Your part is the sliding jaw of a three-jaw air gripper; customers bolt their fingers to it. Radii are from the gripper's axis, heights from the finger face, jaws closed.

- Guide: aluminium slot 17 wide, roof at 22.2, from about radius 17 to 59. Grooves 2.6 wide, 24 across, at heights 6.4, 11.9 and 17.4; anodising then narrows them by 0.025.
- Drive: a T-hook leaning outward 30° as it rises, 7.5 high, underside at 17.2. There its neck starts at radius 13.9 and its head spans 18.3 to 22.9. Head 12 wide, neck 6.4. It drops 14 to move the jaw 8 outward, and enters from below at assembly.
- Cover plate: 50 mm disc, top at 2.98.
- Centre tube: 17.5 mm across, fixed on the axis, running up between the jaws.
- Fingers: two 8 mm sleeves 19 apart, M5 screws.

Fingers put up to 850 N on the jaw along its travel, 100 mm below the face. It must last five million grips on its first grease. We need 1,500 a year.

Long fingers try to tip the jaw: 850 N × 0.12 m = 102 N m. Three teeth a side, engaged over about 40 mm, hold the flank pressure near 20 MPa. They are 2.54 mm wide and 23.94 mm across, for 0.06 mm of play before the grooves are anodised and 0.035 mm after.

Sliding contact on both guide and hook calls for a hard skin, so the jaw is milled from 16MnCr5, case-hardened and ground. The finger threads stay soft.

The T-slot follows the hook at 30° with 0.04 mm on each working face. It has 0.3 mm at each side, because the grinding wheel leaves rounded corners there. Its lips start at 4.9 mm with a 1.3 mm lead-in, so the hook finds its way in from below.

The inner part is stepped up to 3.2 mm to pass over the cover plate. Its nose ends at radius 9.1. The neck of the T-slot, 7 mm wide, cuts through its middle, so its nearest corners are 9.75 mm from the axis, 1 mm clear of the centre tube. The finger pad runs from radius 27.5 to 57, with its sleeve seats at 33 and 52. Three flutes a side, 0.8 mm deep, store grease.

The model, in build123d:

```python
"""Base jaw."""

import math
from build123d import *

PISTON_STROKE = 14
SLOPE = 30  # of the hooks to the axis: they travel the jaw's stroke and the play of T-slot and guide
EDGE = 0.3
SLOT_W = 17
GROOVE_SPAN = 24
GROOVE_W = 2.6
GROOVE_PITCH = 5.5
GROOVE_Z = 6.4
GROOVE_LEVELS = [GROOVE_Z + k * GROOVE_PITCH for k in range(3)]
GUIDE_PLAY = 0.06  # the anodising takes 0.025 of it, and jaws and wedge are ground to their guides
JAW_W, JAW_H = 16.5, 22
JAW_END, PAD_START = 57, 27.5
JAW_NOSE, JAW_STEP = 9.1, 3.2
TOOTH_SPAN, TOOTH_W = GROOVE_SPAN - GUIDE_PLAY, GROOVE_W - GUIDE_PLAY
TOOTH_CHAMFER = 0.3
FINGER_HOLES = (33, 52)
SLEEVE_D, SLEEVE_DEPTH = 8, 2.5  # seats for 8 mm centring sleeves
FINGER_THREAD, FINGER_THREAD_DEPTH = 5, 11
FINGER_CORE, FINGER_CORE_DEPTH = 4.2, 14
GREASE_AT, GREASE_R, GREASE_DEPTH = (26, 35, 44), 3.2, 0.8
LIP_Z, LIP_RAMP, LIP_RAMP_SPAN = 4.9, 1.3, 11.4  # lower end of the T-slot's lips, and their lead-in
FLOOR_TRIM = 0.2  # blunts the lower end of the T-slot's floor
WEDGE_Z = JAW_STEP + PISTON_STROKE
HOOK_W = 12
NECK_W = 6.4
HOOK_SIDE_PLAY = 0.6  # keeps the hook off the corners that the grinding wheel leaves in the T-slot
FLANK_R, LIP_R, HOOK_IN_R, HOOK_OUT_R = 13.9, 14.3, 18.3, 22.9
HOOK_PLAY = 0.04
HOOK_TRAVEL = PISTON_STROKE * math.tan(math.radians(SLOPE))
FAR = 100
UP = (Align.CENTER, Align.CENTER, Align.MIN)


def on_slope(radius, height):
    """Radius of one of the wedge's planes at a height above the wedge's underside."""
    return radius + height * HOOK_TRAVEL / PISTON_STROKE


def slope_band(inner, outer, low, high, base=0):
    """Corners (radius, z) of the band between two of the wedge's planes; base is the z of its underside."""
    return [(on_slope(r, z - base), z) for r, z in ((inner, low), (outer, low), (outer, high), (inner, high))]


def drilled(d, depth):
    """A blind hole with its 118 degree point, from z = 0 downward."""
    point = d / 2 / math.tan(math.radians(59))
    with BuildPart(mode=Mode.PRIVATE) as hole:
        with BuildSketch(Plane.XZ):
            Polygon((0, -depth - point), (d / 2, -depth), (d / 2, 0), (0, 0), align=None)
        revolve(axis=Axis.Z)
    return hole.part


with BuildPart() as jaw:
    # Body with three teeth a side, stepped up over the centre plate
    with BuildSketch(Plane.YZ.offset(JAW_NOSE)) as section:
        Rectangle(JAW_W, JAW_H, align=(Align.CENTER, Align.MIN))
        with Locations(*[(0, z) for z in GROOVE_LEVELS]):
            Rectangle(TOOTH_SPAN, TOOTH_W)
        chamfer([v for v in section.vertices() if abs(v.X) > SLOT_W / 2], TOOTH_CHAMFER)
    extrude(amount=JAW_END - JAW_NOSE)
    Box(2 * PAD_START, GROOVE_SPAN, JAW_STEP, align=UP, mode=Mode.SUBTRACT)

    # Sloping face and T-slot for the wedge's hook
    for inner, outer, width in ((-FAR, LIP_R, FAR), (FLANK_R, HOOK_IN_R, NECK_W + HOOK_SIDE_PLAY), (HOOK_IN_R - HOOK_PLAY, HOOK_OUT_R + HOOK_PLAY, HOOK_W + HOOK_SIDE_PLAY)):
        with BuildSketch(Plane.XZ):
            Polygon(*slope_band(inner, outer, 0, JAW_H, WEDGE_Z), align=None)
        extrude(amount=width / 2, both=True, mode=Mode.SUBTRACT)

    # The lips end short of the slot's floor, in a lead-in: the floor stops the jaw on its hook before that enters
    Box(2 * on_slope(HOOK_OUT_R + FLOOR_TRIM, -PISTON_STROKE), GROOVE_SPAN, LIP_Z, align=UP, mode=Mode.SUBTRACT)
    ramp_x = on_slope(HOOK_IN_R, LIP_Z + LIP_RAMP - WEDGE_Z)
    with BuildSketch(Plane.XZ):
        Polygon((ramp_x - LIP_RAMP, LIP_Z), (ramp_x + LIP_RAMP, LIP_Z), (ramp_x, LIP_Z + LIP_RAMP), align=None)
    extrude(amount=LIP_RAMP_SPAN / 2, both=True, mode=Mode.SUBTRACT)
    with Locations(*[(ramp_x, way * LIP_RAMP_SPAN / 2, LIP_Z) for way in (1, -1)]):
        Cone(LIP_RAMP, 0, LIP_RAMP, align=UP, mode=Mode.SUBTRACT)

    # Grease flutes across the teeth
    with Locations(*[(x, way * (TOOTH_SPAN / 2 + GREASE_R - GREASE_DEPTH)) for x in GREASE_AT for way in (1, -1)]):
        Cylinder(GREASE_R, JAW_H, align=UP, mode=Mode.SUBTRACT)

    # Finger holes: sleeve seat over an M5 thread, which is kept soft
    with Locations(*[Location((x, 0, 0), (180, 0, 0)) for x in FINGER_HOLES]):
        add(drilled(FINGER_CORE, FINGER_CORE_DEPTH), mode=Mode.SUBTRACT)
        Cylinder(FINGER_THREAD / 2, 2 * FINGER_THREAD_DEPTH, mode=Mode.SUBTRACT)
        Cylinder(SLEEVE_D / 2, 2 * SLEEVE_DEPTH, mode=Mode.SUBTRACT)
    seats = jaw.faces().sort_by(Axis.Z)[0].inner_wires()
    chamfer([edge for seat in seats for edge in seat.edges()], EDGE)

result = jaw.part
```
